- Keeps dust and drips out of an open laboratory funnel while liquid is drawn from it, and lets air in so that the funnel stays at room pressure.
- The funnel's rim is round, 120 mm outside and 117 mm inside, level on top. Take that top as the datum; the outer wall is clear for 6 mm below it.
- Lifted off and put back with one gloved hand, several times; it must not stick or need turning to a position.
- Air needed: 500 mL in about a minute.
- The liquid's surface should be visible through it.
- Another empty unit, 2 N, with a base 110 mm across, may be stood on top.
- Room: 140 mm across, 10 mm above the rim.
- 4 to 40 °C, irradiated once, 500,000 a year. Moulds have cold runners.

A lid that only lies on the rim needs no latch and no fixed position. It weighs about 18 g, so lifting takes 0.18 N. Clear polystyrene, injection moulded with a 1.2 mm wall, shows the liquid.

Four lugs inside the skirt do two jobs. They hold the plate 0.5 mm above the rim, which leaves a gap of about π x 120 x 0.5 = 190 mm² for air. They also centre the lid with 0.25 mm of play a side. The skirt hangs 5 mm from the plate and covers the gap, so dust has no straight way in.

On top, a ring 1.8 mm high and 119 mm inside keeps a 110 mm base from sliding off. The middle has a shallow dimple with a matching lens below, which keeps the wall at 1.2 mm there.

With a cold runner, a centre gate needs a three-plate mould or leaves a sprue on the top. The gate is therefore at the skirt's edge.

The model, in OpenSCAD:

```openscad
// Lid. Heights are from the underside of its plate, which lies 0.5 mm (vent) above the top of the funnel's rim.

$fn = 360;

rim_r = 60;
lid_r = 62;
lid_wall = 1.2;
lid_skirt = 5;
lid_taper = 0.2;
stack_r = 60.5;
stack_w = 1;
stack_h = 1.8;
stack_angle = 87;
dimple_d = 6;
dimple_h = 0.4;
lens_d = 22;
lens_h = 0.4;
lugs = 4;
lug_w = 2;
lug_l = 2.5;
vent = 0.5;
lid_play = 0.25;

inner_r = lid_r - lid_wall;
top = lid_wall + stack_h;

function unit(v) = v / norm(v);

// Arc of radius r that rounds the corner p between its neighbours a and b.
function fillet(a, p, b, r, steps = 12) =
    let (
        u = unit(a - p),
        v = unit(b - p),
        w = unit(u + v),
        half = acos(u * v) / 2,
        centre = p + w * r / sin(half),
        middle = atan2(-w[1], -w[0]),
        sweep = -sign(cross(u, v)) * (90 - half)
    )
    [for (i = [0 : steps])
        let (angle = middle + sweep * (2 * i / steps - 1))
        centre + r * [cos(angle), sin(angle)]];

module lug() {
    rotate([90, 0, 0])
        linear_extrude(lug_w, center = true)
            polygon([
                [rim_r - lug_l, lid_wall / 2],
                [rim_r - lug_l, -vent],
                [rim_r + lid_play, -vent],
                [rim_r + lid_play + 0.1, 1.5 - lid_skirt],
                [inner_r + lid_taper, 0.5 - lid_skirt],
                [inner_r + lid_taper, lid_wall / 2]
            ]);
}

module half() {
    skirt_in = [inner_r - lid_taper, 0];
    skirt_low = [inner_r, -lid_skirt];
    edge_low = [lid_r, -lid_skirt];
    edge_top = [lid_r - lid_taper, lid_wall];

    stack_lean = stack_h / tan(stack_angle);
    ring_out = [stack_r, lid_wall];
    ring_out_top = [stack_r - stack_lean, top];
    ring_in_top = [stack_r - stack_w + stack_lean, top];
    ring_in = [stack_r - stack_w, lid_wall];

    polygon(concat(
        // plate and skirt, with a dimple in the middle and a shallow lens under it
        [[0, -lens_h], [dimple_d / 2, -lens_h], [lens_d / 2, 0]],
        fillet([lens_d / 2, 0], skirt_in, skirt_low, 0.3),
        [skirt_low, edge_low],
        fillet(edge_low, edge_top, ring_out, 0.8),
        // stacking ring
        [ring_out],
        fillet(ring_out, ring_out_top, ring_in_top, 0.3),
        fillet(ring_out_top, ring_in_top, ring_in, 0.3),
        [ring_in],
        // dimple
        [[dimple_d / 2, lid_wall],
         [dimple_d / 2 - dimple_h, lid_wall - dimple_h],
         [0, lid_wall - dimple_h]]
    ));
}

module lid() {
    union() {
        rotate_extrude() half();
        // lugs centre the lid and keep it off the rim, so that air gets in
        for (i = [0 : lugs - 1])
            rotate([0, 0, i * 360 / lugs]) lug();
    }
}

lid();
```
